In a planetary wheel hub, an internal ring gear of about 20 kg slides over the outer teeth of a fixed plate, which keeps it from turning. This piece keeps the ring from sliding off. Plate and ring are flush on their inboard side; that face and the hub's axis are the datums. The plate has three M6 threads on a 320 mm circle, the ring three on a 384 mm circle; both sets are evenly spaced and lie at the same angles. The ring is 398 mm in outside diameter. The hub turns round all this, with a 406 mm bore and a floor 15 mm away from the face. A bearing spacer of 215 mm and the bearing fill the middle. The gears have straight teeth, so only jolts push the ring sideways, with about 1 kN. The ring must be able to centre itself on its teeth at assembly. Everything runs in oil; 160 a year.

Only 1 kN has to be held, and just 15 mm lie between the gears and the turning hub. A flat ring of 3 mm S355 is enough. It is laser-cut and stays bare, since it runs in oil.

The outside diameter is 398 mm, equal to the ring gear, so it keeps the same 4 mm from the hub's bore. The inside is 290 mm, which leaves 15 mm from the inner screw circle to the edge and passes well clear of bearing and spacer. With low screw heads on it, nearly 9 mm remain to the hub's floor.

Three holes on each circle are 6.6 mm for M6. That play lets the ring gear find its centre on the teeth before the screws are tightened. Three screws share the jolt with some 330 N each, so M6 has ample reserve.

The model, in CadQuery:

```python
"""Ring retainer."""

import cadquery as cq

SHEET_T = 3
RING_D = 398
RETAINER_PCDS = (320, 384)
CLEAR = {3: 3.4, 4: 4.5, 5: 5.5, 6: 6.6, 8: 9, 10: 11, 12: 13.5, 16: 17.5, 20: 22, 24: 26}

retainer = (
    cq.Workplane("XY")
    .circle(RING_D / 2)
    .circle(RETAINER_PCDS[0] / 2 - 15)
    .extrude(-SHEET_T)
)
for pcd in RETAINER_PCDS:
    holes = (
        cq.Workplane("XY")
        .polarArray(pcd / 2, 0, 360, 3)
        .circle(CLEAR[6] / 2)
        .extrude(-SHEET_T)
    )
    retainer = retainer.cut(holes)

result = retainer
```
